The rear ends of a gas griddle's burner legs must be held to the back wall of the case by a small bracket, one per leg.

Datum: the back wall's inner face, at the height of the leg's axis; y rearward, z up (mm).

- Leg: its end is pressed to a flat 29.4 wide and 1.6 thick, from y = -18.2 to -2.2, centred on z = 0.
- Wall: painted steel, 0.8 thick, with a 4.5 hole at z = 22 for an M4 screw and nut. Behind the leg's end, a louvre 60 wide opens it from z = -5 to 11.
- To come out, leg and bracket swing up through a notch 34 wide in the case's top flange.
- Each burner weighs 0.33 kg and rests on two brackets and a front support.
- The igniter's spark current returns through this joint.
- Temperature: 350 °C, with moisture and grease.
- Quantity: 600,000 a year.

An L of stainless 304, 1 mm thick, meets this. It takes 350 °C without a coat, welds to the leg, and leaves bare metal for the spark's return. The wall is painted, so a toothed washer under the screw's head, outside the wall, must bite through the paint to close the path.

The foot of the L lies on top of the leg's flat and overlaps it by 15 mm. At 24 mm wide it leaves 2.7 mm of the flat showing on each side for the weld, and it passes the 34 mm notch with 5 mm a side.

The upright stands against the wall above the louvre and rises to z = 30. Its 4.5 hole at z = 22 leaves about 6 mm of metal above it. The hole is well above the 1 mm bend, so bending doesn't distort it and the nut has a flat seat.

Load hardly matters here: a quarter of a 0.33 kg burner is 0.8 N. Stiffness in handling sets the gauge. A progressive die pierces, blanks and bends it, and tumbling takes off the burrs.

The model, in FreeCAD:

```python
"""Burner tab."""

import math

import FreeCAD as App
import Part
from FreeCAD import Vector

T, BEND_R = 0.8, 1  # thickness of the case's wall, inside radius of the bend
M4_HOLE = 4.5
DEPTH = 325
BURNER_WALL = 0.8
BURNER_Y = 185
LEG_L = 274
LEG_FLAT = 16
TAB_W, TAB_T, TAB_SCREW = 24, 1, 22

y = BURNER_Y + LEG_L / 2 - LEG_FLAT + 1 - (DEPTH - T)
z = BURNER_WALL
top = TAB_SCREW + 8
bend = TAB_T + BEND_R


def point(py, pz):
    return Vector(-TAB_W / 2, py, pz)


def line(a, b):
    return Part.LineSegment(a, b).toShape()


def bend_arc(a, b, radius):
    d = radius * math.sqrt(0.5)
    return Part.Arc(a, point(-bend + d, z + bend - d), b).toShape()


p = [
    point(y, z),
    point(-bend, z),
    point(0, z + bend),
    point(0, top),
    point(-TAB_T, top),
    point(-TAB_T, z + bend),
    point(-bend, z + TAB_T),
    point(y, z + TAB_T),
]
profile = Part.Wire([
    line(p[0], p[1]),
    bend_arc(p[1], p[2], bend),
    line(p[2], p[3]),
    line(p[3], p[4]),
    line(p[4], p[5]),
    bend_arc(p[5], p[6], BEND_R),
    line(p[6], p[7]),
    line(p[7], p[0]),
])
tab = Part.Face(profile).extrude(Vector(TAB_W, 0, 0))
screw_hole = Part.makeCylinder(
    M4_HOLE / 2, 4 * TAB_T, Vector(0, -2 * TAB_T, TAB_SCREW), Vector(0, 1, 0)
)

result = tab.cut(screw_hole)
Part.show(result)
```
